Design the plate that holds a drone's rotor motor on top of its arm-end housing. Datum: the motor's axis, x outward along the arm.

- The motor's base has four M3 threads, 5 mm deep, on a 19 mm circle at 45° to x. M3 x 6 screws come from below.
- Its shaft ends 2 mm below the base and carries a 7 mm clip that turns.
- The motor's leads go down at x = -24. Their plug, 13.7 x 5.2 mm with both corners of one end cut by 1.7 mm, must pass.
- The housing has M2.5 threads at x = -27.5 and 21.5, y = ±13.75. Its rim runs from x = -30.5 to 24.5 and is 34 mm wide at the ends and 31 mm between. A raised rear face stands at x = -30.5.
- Thrust is 20 N upward, torque 0.43 N m. The motor must stay square to the arm.
- Low mass, outdoor use, 800 a year.

Thrust lifts the plate between two screw rows 49 mm apart. That gives about 0.18 N m at the motor's screws, or some 20 MPa in 1.5 mm sheet. Strength is ample; I choose aluminium for its stiffness, so that the motor stays square; 7075 is the sheet of the other loaded plates. At 1.5 mm an M3 x 6 screw also has 4.5 mm of thread in the motor and does not bottom.

All features go through the sheet, so laser cutting gives it its whole shape. The outline follows the housing's rim, with a 31 mm waist, and stops 0.2 mm short of the raised rear face. A 10 mm centre hole clears the turning clip and the shaft's end. The lead slot is 16 x 6 mm, just enough for the plug to pass, so the motor comes off without unsoldering.

The model, in build123d:

```python
"""Motor plate."""

import math
from build123d import *

SHEET = 1.5
CLEAR = {2.5: 2.7, 3: 3.2}
HOUSING_BACK = -30.5
HOUSING_FRONT = 24.5
HOUSING_W = 34
HOUSING_WAIST = 31
HOUSING_BAR = 6
HOUSING_SCREWS = [(x, y) for x in (-27.5, 21.5) for y in (-13.75, 13.75)]
LEAD_SLOT_X, LEAD_SLOT = -24, (16, 6)  # the motor's plug passes through it
MOTOR_PCD = 19
MOTOR_TURN = 45  # degrees from x to the first of the motor's screws


def holes(places, d):
    with BuildSketch(mode=Mode.PRIVATE) as cut:
        with Locations(*places):
            Circle(d / 2)
    return cut.sketch


def polar(radius, count, start=0):
    return [(radius * math.cos(a := math.radians(start + 360 * k / count)), radius * math.sin(a)) for k in range(count)]


def housing_outline():
    """The housing from above: a bar at each end and a waist between them."""
    length, middle = HOUSING_FRONT - HOUSING_BACK, (HOUSING_FRONT + HOUSING_BACK) / 2
    with BuildSketch(mode=Mode.PRIVATE) as plan:
        with Locations((middle, 0)):
            RectangleRounded(length, HOUSING_W, 2)
        with Locations(*[(middle, j * (HOUSING_WAIST / 2 + 4)) for j in (-1, 1)]):
            SlotOverall(length - 2 * HOUSING_BAR + 2, 8, mode=Mode.SUBTRACT)
    return plan.sketch


def make_housing_cover():
    with BuildPart() as cover:
        with BuildSketch():
            add(housing_outline())
            with Locations((HOUSING_BACK, 0)):  # room for the rear face
                Rectangle(0.4, HOUSING_W, mode=Mode.SUBTRACT)
            add(holes(HOUSING_SCREWS, CLEAR[2.5]), mode=Mode.SUBTRACT)
        extrude(amount=SHEET)
    return cover.part


with BuildPart() as plate:
    add(make_housing_cover())
    with BuildSketch():
        Circle(5)
        add(holes(polar(MOTOR_PCD / 2, 4, MOTOR_TURN), CLEAR[3]))  # the motor's face: four M3 on 19 mm
        with Locations((LEAD_SLOT_X, 0)):
            SlotOverall(*LEAD_SLOT, rotation=90)
    extrude(amount=SHEET, mode=Mode.SUBTRACT)

result = plate.part
```
